In a fire nozzle, a disc at the mouth spreads the water, and something must hold it there on the centreline. Behind it, a 22 mm thick aluminium web crosses the bore; its middle can be drilled and tapped, but three water ports begin 11 mm from the axis. The disc's seat lies 60 mm ahead of the web's front face. Ahead of the web the bore is 70 mm across, and its mouth lies 2 mm behind that seat. The disc has a socket at its back, 18.1 mm in diameter and 5 mm deep, and a 9 mm hole through its 9 mm thick centre. It is 76 mm across and may see the full 1.0 MPa from behind. The post stands in fast water all its life and must come out with simple tools. Output is 60 nozzles a year.

Full pressure on the whole disc is 4,536 mm² × 1.0 MPa = 4.5 kN of pull, the most this post can meet. I turn it from 303 stainless, which stands the water and cuts cleanly.

The body is 18 mm in diameter, so it fits the disc's socket and its shoulder stays 2 mm clear of the ports. An M12 thread screws into the web until that shoulder seats, and ends 0.5 mm short of the web's back. Behind the shoulder a 9.4 mm relief lets the thread run out. It is the weakest section: 4.5 kN on 69 mm² is 65 MPa.

The front end has an M8 thread 16 mm deep, for one screw through the disc. A 16 mm hexagon is milled on the front 12 mm, which an ordinary socket reaches once the disc is off; its corners stay at 18 mm and still centre the disc. A cross hole for a tommy bar misses the need for simple tools: 33 mm inside the nozzle's mouth, with 26 mm free beside the post, a straight bar short enough to enter sticks out only 4 mm on each side.

CAD program (CadQuery, mm):

```python
"""Baffle stem. z runs forward from the nozzle's inlet end: the web's front face is at 162, the disc's seat at 222."""

import math

import cadquery as cq

COARSE = {3: 0.5, 4: 0.7, 5: 0.8, 6: 1, 8: 1.25, 10: 1.5, 12: 1.75, 16: 2, 20: 1.5}  # thread pitches; M20's is a fine one
NOZZLE_WEB = (140, 162)
NOZZLE_MOUTH = 220


def tapped_hole(size, depth):
    """A blind thread, its core drilled three pitches deeper."""
    core, floor = (size - COARSE[size]) / 2, -depth - 3 * COARSE[size]
    return (
        cq.Workplane("XZ")
        .polyline([(0, 0), (size / 2, 0), (size / 2, -depth), (core, -depth), (core, floor), (0, floor - 0.6 * core)])
        .close()
        .revolve(360, (0, 0, 0), (0, 1, 0))
    )


BAFFLE_Z, STEM_THREAD = NOZZLE_MOUTH + 2, (NOZZLE_WEB[0] + 0.5, NOZZLE_WEB[1] - 3.5)
STEM_HEX = (16, 12)  # across flats, and length from the disc's seat

front = NOZZLE_WEB[1]
stem = (
    cq.Workplane("XZ")
    .moveTo(0, STEM_THREAD[0])
    .lineTo(5, STEM_THREAD[0])
    .lineTo(6, STEM_THREAD[0] + 1)
    .lineTo(6, STEM_THREAD[1])
    .lineTo(4.7, STEM_THREAD[1])
    .lineTo(4.7, front)
    .lineTo(8.5, front)
    .lineTo(9, front + 0.5)
    .lineTo(9, BAFFLE_Z - 0.5)
    .lineTo(8.5, BAFFLE_Z)
    .lineTo(0, BAFFLE_Z)
    .close()
    .revolve(360, (0, 0, 0), (0, 1, 0))
)
stem = stem.cut(tapped_hole(8, 16).translate((0, 0, BAFFLE_Z)))

# hexagon for a socket; its corners stay round, and centre the disc
around_hex = (
    cq.Workplane("XY", origin=(0, 0, BAFFLE_Z))
    .circle(STEM_HEX[0])
    .polygon(6, STEM_HEX[0] / math.cos(math.pi / 6))
    .extrude(-STEM_HEX[1])
)
stem = stem.cut(around_hex)

result = stem
```
